A long, thin compression spring pushes a hollow pin upward, and it will buckle where nothing holds it. Please design a guide for its inside.

The spring stands upright on a 3 mm steel plate (z = 0), which has a 4.5 mm hole on the spring's axis, countersunk from below. The spring is 15 mm outside and 11.8 mm inside, and 163 mm long with the pin up. The pin has a 16 mm bore that surrounds the spring. With the pin up, the bore starts at z = 51 and its blind end is at z = 163. The pin moves down 50 mm, many times a day, and must never touch the guide with its blind end. The spring rubs on the guide at each stroke, without oil and with some grit. At assembly the spring is pushed on from above. 300 a year.

With the pin up, the lowest 51 mm of spring stands outside the bore, and there it would bow out. The guide must bridge that gap and reach well into the bore. With the pin down, the blind end comes to z = 113. A length of 96 mm overlaps the bore by 45 mm and still leaves 17 mm at the bottom of the stroke.

A diameter of 10 mm leaves 0.9 mm all round inside the spring, so the coils slide freely but cannot buckle. The spring rubs dry, so the rod is acetal, which needs no oil and does not wear the wire's coating as steel would.

The top tapers to 6 mm over the last 4 mm, to lead the spring on. The foot is flat and has an M4 thread 10 mm deep for a countersunk screw through the plate. It is turned from bar.

The model, in CadQuery:

```python
"""Spring rod."""

import cadquery as cq

ROD_D = 10
ROD_L = 96
PITCH = {3: 0.5, 4: 0.7, 5: 0.8, 6: 1, 8: 1.25, 10: 1.5}  # ISO metric coarse
TAP_DRILL = {3: 2.5, 4: 3.3, 5: 4.2, 6: 5, 8: 6.8}


def half_section(points):
    """Radius and height of a round piece, revolved about z."""
    return cq.Workplane("XZ").polyline(points).close().revolve(360, (0, 0, 0), (0, 1, 0))


def tap_blind(d, depth):
    """A thread of that depth; its tap drill goes three pitches further and ends in a point."""
    core, floor = TAP_DRILL[d], depth + 3 * PITCH[d]
    return half_section([
        (0, 0),
        (d / 2, 0),
        (d / 2, depth),
        (core / 2, depth),
        (core / 2, floor),
        (0, floor + 0.3 * core),
    ])


SPRING_ROD, ROD_THREAD = [(0, 0), (ROD_D / 2, 0), (ROD_D / 2, ROD_L - 4), (ROD_D / 2 - 2, ROD_L), (0, ROD_L)], 10

rod = half_section(SPRING_ROD).cut(tap_blind(4, ROD_THREAD))

result = rod
```
